A robot's tilting tool head hangs in a fork between two pivots. This is the driven pivot. Distances run outward from the head's centre, along the bend axis.

- The head has a face at 36 mm with a 32 mm bore and six M5 threads on a 41 mm circle. On the same circle, midway between threads, two opposite slots take 6 mm dowels.
- The fork holds a lip seal, 50 mm bore, from 38 to 43 mm, and a ball bearing, 55 mm bore, from 43 to 52 mm.
- A ring gear with a 26 mm bore has its inner face at 61 mm. Its screw holes and dowel slots match the head's.
- An inner shaft ends inside the pivot. Its bearing, 28 mm outside, lies from 31 to 39 mm, and its end screw reaches 47 mm.

The ring gear passes 150 N m at peak to the head, reversing. Head end play and gear mesh must both be adjustable at assembly. Wet dust outside, grease inside. 2,000 a year.

Everything here must run true to one axis, so the pivot is a single turning in tempered 42CrMo4. Bearing seat and seal track are ground together.

The diameters step up outward: a 32 mm spigot for the head, a 50 mm seal track, a 55 mm bearing seat and a 60 mm collar. The bearing thus slides over the seal track without scratching it. The track alone is nitrided against grit under the lip, 0.3 mm deep after grinding. Induction hardening would heat right through the wall over the dowel holes, which is only 1.5 mm thick.

The collar starts at 52.5 mm, which leaves 0.5 mm for a picked shim that takes out end play. The gear seat at 60.5 mm leaves the same for setting the mesh.

Six 5.5 mm holes let long M5 screws clamp gear, pivot and head in one stack. Two reamed 6 mm holes take dowels. Without any friction each dowel carries 150 N m / 41 mm = 3.7 kN, or 129 MPa in shear.

A 28 mm bore, 18 mm deep, houses the inner shaft's bearing and clears its screw by 2 mm.

CAD program (CadQuery, mm):

```python
"""Bend trunnion."""

import cadquery as cq

LEAD = 0.5  # lead-in chamfer
SLIP = 0.04  # a spigot is so much under its bore
CLEAR = {3: 3.4, 4: 4.5, 5: 5.5, 6: 6.6, 8: 9, 10: 11, 16: 18}

BEARING_BORE, BEARING_WIDTH = 55, 9  # 61811
POCKET_Y = 52
TILT_SEAL_BORE = 50
TILT_BEARING_Y = POCKET_Y - BEARING_WIDTH
TILT_Y = 36
TRUNNION_PILOT = 32
RING_CIRCLE = 41
RING_BOLT_M, RING_BOLT_COUNT, RING_BOLT_START = 5, 6, 30
RING_DOWEL_D, RING_DOWEL_COUNT = 6, 2  # carry the bend's torque from ring gear to tilt housing
RING_SEAT_Y = 60.5
RING_BORE = 26
SHIM_T = 0.5  # picked to take the end play out of the tilt housing's two bearings
TILT_SHIM_OUTSIDE = 60

pilot_r = (TRUNNION_PILOT - SLIP) / 2
seal_r = TILT_SEAL_BORE / 2
bearing_r = BEARING_BORE / 2
collar_r = TILT_SHIM_OUTSIDE / 2
spigot_r = (RING_BORE - SLIP) / 2

# Half section as (radius, z)
BEND_TRUNNION = [
    (0, 49),
    (14, 49),
    (14, TILT_Y - 5 + LEAD),
    (14 + LEAD, TILT_Y - 5),
    (pilot_r - LEAD, TILT_Y - 5),
    (pilot_r, TILT_Y - 5 + LEAD),
    (pilot_r, TILT_Y),
    (seal_r - 1, TILT_Y),
    (seal_r, TILT_Y + 2.5),
    (seal_r, TILT_BEARING_Y + 0.5),  # the seal's track passes the bearing untouched
    (bearing_r - LEAD, TILT_BEARING_Y + 0.5),
    (bearing_r, TILT_BEARING_Y + 0.5 + LEAD),
    (bearing_r, POCKET_Y + SHIM_T),
    (collar_r, POCKET_Y + SHIM_T),
    (collar_r, POCKET_Y + 2 - LEAD),
    (collar_r - LEAD, POCKET_Y + 2),
    (27, POCKET_Y + 2),
    (27, RING_SEAT_Y - LEAD),
    (27 - LEAD, RING_SEAT_Y),
    (spigot_r, RING_SEAT_Y),
    (spigot_r, RING_SEAT_Y + 3 - LEAD),
    (spigot_r - LEAD, RING_SEAT_Y + 3),
    (0, RING_SEAT_Y + 3),
]

piece = cq.Workplane("XZ").polyline(BEND_TRUNNION).close().revolve(360, (0, 0, 0), (0, 1, 0))

# Bolt and dowel holes through the flange, from the ring gear's seat
bolt_holes = (
    cq.Workplane("XY", origin=(0, 0, RING_SEAT_Y))
    .polarArray(RING_CIRCLE / 2, RING_BOLT_START, 360, RING_BOLT_COUNT)
    .circle(CLEAR[RING_BOLT_M] / 2)
    .extrude(-(RING_SEAT_Y - TILT_Y))
)
dowel_holes = (
    cq.Workplane("XY", origin=(0, 0, RING_SEAT_Y))
    .polarArray(RING_CIRCLE / 2, 0, 360, RING_DOWEL_COUNT)
    .circle(RING_DOWEL_D / 2)
    .extrude(-(RING_SEAT_Y - TILT_Y))
)

result = piece.cut(bolt_holes).cut(dowel_holes)
```
